- Input shaft of a cycloidal reducer. It takes a motor's torque and makes two discs orbit half a turn apart with 0.9 mm throw.
- Datum: rear end of the disc space, z = 0, plus toward the output.
- Motor shaft: 28 j6, entering from the rear as far as z = 27.5, key 8 × 7 × 45.
- Disc bearings: caged rollers 50 × 70 × 16 without inner rings, at z = 0 to 16.2 and 18.8 to 35.
- Support bearings: 45 × 75 × 16, at z = -19 to -3 and 38 to 54; a loose 3 mm washer fills each gap to the disc space.
- Seal lip: 42 diameter, z = -29 to -21.
- A 38 × 6 sealing cap must close the front end against grease.
- Motion: 1,770 rpm, reversing; 35 N m at peak.
- Each disc bearing loads the shaft with about 21 kN at peak, in opposite directions.
- 200 a year.

The rollers run directly on this shaft, so its surface must be as hard as a bearing ring while the keyed core stays tough. That points to 16MnCr5, turned, broached, case-hardened and ground.

The two cams are 50 mm in diameter, offset 0.9 mm to opposite sides. Even on its low side a cam's end face stands 1.1 mm above the 45 mm seats, so the washers find a shoulder all round. A 62 mm collar between the cams keeps the two roller sets apart. Corners at the cams are rounded 0.5 mm, and a 1 mm lead at each cam's outer end lets the rollers slide on.

The bore runs right through at 28 mm, and so does the keyway, which can therefore be broached. It leaves 3.7 mm of wall under the 42 mm seal seat. At the front the bore widens to 38 mm for the cap. That is wider than the keyway's floor, so the cap closes the keyway as well.

The part in build123d (millimetres):

```python
"""Eccentric shaft."""

import math
from build123d import *

TIGHT = 0.02
EDGE = 0.5  # lead-in and edge break
DRIVE_D = 28
KEY_IN_HUB = 3.3
DRIVE_KEY = (8, 7, 45)
KEY_PLAY, KEYWAY_R = 0.02, 0.5  # a hub's keyway is JS9
ADAPTER_T = 23.5
COVER_T = 12
COVER_HUB_L = 20.5
INPUT_BEARING = (45, 75, 16)
INPUT_SEAL = (42, 62, 8)
RING_L = 32
RING_PILOT_L = 3
THROW = 0.9
CAM_D = 50
CAM_L = 16.2
CAM_LEAD = 1
CAM_CORNER = 0.5
CAM_COLLAR_D = 62
SIDE_WASHER_T = 3
END_CAP = (38, 6)
X_RING = ADAPTER_T + COVER_T
X_STAGE = X_RING - RING_PILOT_L
STAGE_L = RING_L + RING_PILOT_L


def chamfered(corners):
    """For each (diameter, z, chamfer) corner of a closed section, its one or two (radius, z) points."""
    flat = [Vector(c[0] / 2, c[1]) for c in corners]
    beside = lambda k: (flat[k - 1], flat[(k + 1) % len(flat)])
    cut = [[p + (n - p).normalized() * c[2] for n in beside(k)] if len(c) > 2 else [p] for k, (p, c) in enumerate(zip(flat, corners))]
    return [[(p.X, p.Y) for p in points] for points in cut]


def half_section(outside, inside=None):
    """Sketch to revolve about Z."""
    inside = inside or [(0, outside[0][1]), (0, outside[-1][1])]
    with BuildSketch(Plane.XZ) as section:
        Polygon(*[p for points in chamfered(outside + inside[::-1]) for p in points], align=None)
    return section.sketch


def hub_keyway(bore, key):
    """Sketch of a hub's keyway, from the axis toward +X."""
    with BuildSketch() as keyway:
        RectangleRounded(bore / 2 + KEY_IN_HUB, key[0] + KEY_PLAY, KEYWAY_R, align=(Align.MIN, Align.CENTER))
    return keyway.sketch


QUILL_REAR, QUILL_FRONT = ADAPTER_T - COVER_HUB_L - 1 - X_STAGE, STAGE_L + SIDE_WASHER_T + INPUT_BEARING[2]
QUILL_D, QUILL_STEP = INPUT_BEARING[0] + TIGHT, -SIDE_WASHER_T - INPUT_BEARING[2] - 1
QUILL_BORE = DRIVE_D + TIGHT  # G6, for the motor's 28 j6; it is put together with anti-fretting paste
ECCENTRIC_SHAFT = ([(INPUT_SEAL[0], QUILL_REAR, 1), (INPUT_SEAL[0], QUILL_STEP - 1), (QUILL_D, QUILL_STEP + 1), (QUILL_D, CAM_L), (CAM_COLLAR_D, CAM_L, EDGE), (CAM_COLLAR_D, STAGE_L - CAM_L, EDGE), (QUILL_D, STAGE_L - CAM_L), (QUILL_D, QUILL_FRONT, 1)],
                   [(QUILL_BORE, QUILL_REAR, 1), (QUILL_BORE, QUILL_FRONT - END_CAP[1] - 1), (END_CAP[0], QUILL_FRONT - END_CAP[1] - 1, EDGE), (END_CAP[0], QUILL_FRONT, EDGE)])
CAM = [(CAM_D - 2 * EDGE, 0), (CAM_D, CAM_LEAD), (CAM_D, CAM_L)]
CAM_PLACES = [Pos(THROW, 0, 0), Pos(-THROW, 0, STAGE_L) * Rot(180, 0, 0)]

with BuildPart() as cam:
    revolve(half_section(CAM, [(END_CAP[0], 0), (END_CAP[0], CAM_L)]), Axis.Z)
with BuildPart() as shaft:
    revolve(half_section(*ECCENTRIC_SHAFT), Axis.Z)
    with Locations(*CAM_PLACES):
        add(cam.part)
    corners = [(QUILL_D, 0), (CAM_D, CAM_L), (CAM_D, STAGE_L - CAM_L), (QUILL_D, STAGE_L)]
    fillet(shaft.edges().filter_by(GeomType.CIRCLE).filter_by(lambda e: any(math.dist((2 * e.radius, e.arc_center.Z), c) < 0.01 for c in corners)), CAM_CORNER)
    extrude(hub_keyway(DRIVE_D, DRIVE_KEY), QUILL_FRONT, both=True, mode=Mode.SUBTRACT)

result = shaft.part
```
